- Holds two lenses that image a microplate well on the slit of a spectrometer below it.
- Datum: the optical axis, and the top of a 5 mm stage plate with an 8 mm light hole.
- Lenses: plano-convex, 12 mm across, 3.26 mm thick, 1.56 mm at the edge, focal length 25 mm, crowns facing each other. The lower flat face belongs 13 mm above the datum, 22.7 mm from the slit. The upper flat face belongs at 20 mm.
- A ring 12.05 mm across and 8 mm long backs the lower lens.
- The spectrometer hangs under the stage plate. M3 screws, 12 mm either side of the axis, pass through this part and the plate into it.
- Room: a heater passes 25 mm above the datum. From 13 to 18 mm up, a sliding plate comes within 12 mm of the axis.
- Spilt samples may drip on top, and are wiped off with 70% ethanol.
- 400 a year.

Both lenses must share one axis, so the holder is turned from 6061 bar. The upper seat is bored from one end and the lower from the other.

Between the seats stands a ledge 3 mm thick with a 10.5 mm bore. Each lens rests its curved face on one edge of that bore, which centres it and sets its height. With the ledge from 15 to 18 mm, the flat faces come to 13 and 20 mm, and the crowns stay about 0.5 mm apart.

The upper seat is only 2 mm deep, so the lens's flat face ends level with the rim. Cemented there, it leaves no cup for a spill and wipes clean. The lower seat is 15 mm deep and also takes the backing ring.

The barrel is 16 mm across, with walls of about 2 mm, and stays 4 mm clear of the sliding plate. The 32 mm flange can be wider because it is only 3 mm high and lies below that plate. Its two holes take the screws that also carry the spectrometer.

The model, in CadQuery:

```python
"""Collector. The upper lens is cemented in flush, flat side up: drips can't get in, and are wiped off."""

import cadquery as cq

CLEAR = {2: 2.4, 3: 3.4, 4: 4.5, 5: 5.5}
BORE_D = 10.5
SEAT_D = 12.1
LENS_SEAT = 10
RING_L = 8
COLLECTOR_H, COLLECTOR_RING_Z = 20, 5  # two lenses, crown to crown, image the well on the spectrometer's slit
COLLECTOR_HOLES = [(0, -12), (0, 12)]


def turned(*profile):
    """A round piece from its (radius, z) outline."""
    return cq.Workplane("XZ").polyline(profile).close().revolve(360, (0, 0), (0, 1))


seat, r, low, high = SEAT_D / 2, BORE_D / 2, COLLECTOR_RING_Z + LENS_SEAT, COLLECTOR_H - LENS_SEAT + RING_L
collector = (
    turned((seat, 0), (16, 0), (16, 3), (8, 3), (8, COLLECTOR_H), (seat, COLLECTOR_H), (seat, high), (r, high), (r, low), (seat, low))
    .faces("<Z")
    .workplane(origin=(0, 0, 0))
    .pushPoints(COLLECTOR_HOLES)
    .hole(CLEAR[3])
)

result = collector
```
